- Holds a small servo in a robot's wrist fork and lets its belt be tensioned.
- Datum: motor shaft at mid-travel, x along the belt.
- Motor: 40 mm square, pilot Ø30 × 2.5, four Ø4.5 holes on Ø46 at 45°, flange 6 thick. It hangs inside the fork, behind the plate, with its shaft pointing out.
- Fork: flat face with a window 55 × 44 mm, centred at x = 5.3; M4 threads at (±14, ±31).
- Travel needed: 1.5 mm each way along x.
- The belt pulley begins 5.5 mm from the motor's face.
- Peak belt pull 53 N, plus pretension.
- Yearly quantity 300.

The plate must bridge the window, carry the motor and slide. A flat piece of S235 does all three, laser cut without tooling and zinc plated.

It is 76 mm long across the belt, so that it reaches past the 44 mm window to the fork's threads, and 46 mm at its widest. The four slots run along x, with 3 mm between their end centres for the travel asked. All four screws stay in place while the motor is moved.

A Ø30.2 hole centres the motor by its pilot. The motor's screws come from behind through its flange, so the plate itself is tapped M4. At 4 mm thick it gives nearly six turns of thread, and an M4 × 10 screw ends flush. That leaves 1.5 mm to the pulley.

The part in OpenSCAD (millimetres):

```openscad
// Bend motor plate.

$fn = 96;
eps = 0.5;

M4_CLEARANCE = 4.5;

// An AC servo motor
MOTOR_FRAME = 40;
MOTOR_PILOT_D = 30;
MOTOR_CIRCLE = 46;
MOTOR_SCREW = 4;

BEND_PLATE_SHEET = 4;
PLATE_SLOT = 3;
BEND_PLATE_SCREWS = [14, 31];
PLATE_CORNER = 4;

module corners(x, y) {
    for (sx = [-1, 1], sy = [-1, 1])
        translate([sx * x, sy * y]) children();
}

module circle_of(count, d, start = 0) {
    for (k = [0 : count - 1])
        rotate(start + k * 360 / count) translate([d / 2, 0]) children();
}

module slot(length, d) {
    hull()
        for (x = [-length / 2, length / 2])
            translate([x, 0]) circle(d = d);
}

// A motor's plate; its slots run along the belt.
module plate_blank() {
    x = BEND_PLATE_SCREWS[0];
    y = BEND_PLATE_SCREWS[1];
    wide = max(MOTOR_FRAME / 2, x + 9);
    wing = x + 8;
    side = MOTOR_FRAME / 2 + 1;
    end = y + 7;

    difference() {
        offset(r = PLATE_CORNER) offset(delta = -PLATE_CORNER)
            polygon([
                [wide, side], [wing, end], [-wing, end], [-wide, side],
                [-wide, -side], [-wing, -end], [wing, -end], [wide, -side]
            ]);
        circle(r = MOTOR_PILOT_D / 2 + 0.1);
        corners(x, y) slot(PLATE_SLOT, M4_CLEARANCE);
    }
}

difference() {
    linear_extrude(BEND_PLATE_SHEET) plate_blank();

    // motor threads
    circle_of(4, MOTOR_CIRCLE, 45)
        translate([0, 0, -eps])
            cylinder(d = MOTOR_SCREW, h = BEND_PLATE_SHEET + 2 * eps);
}
```
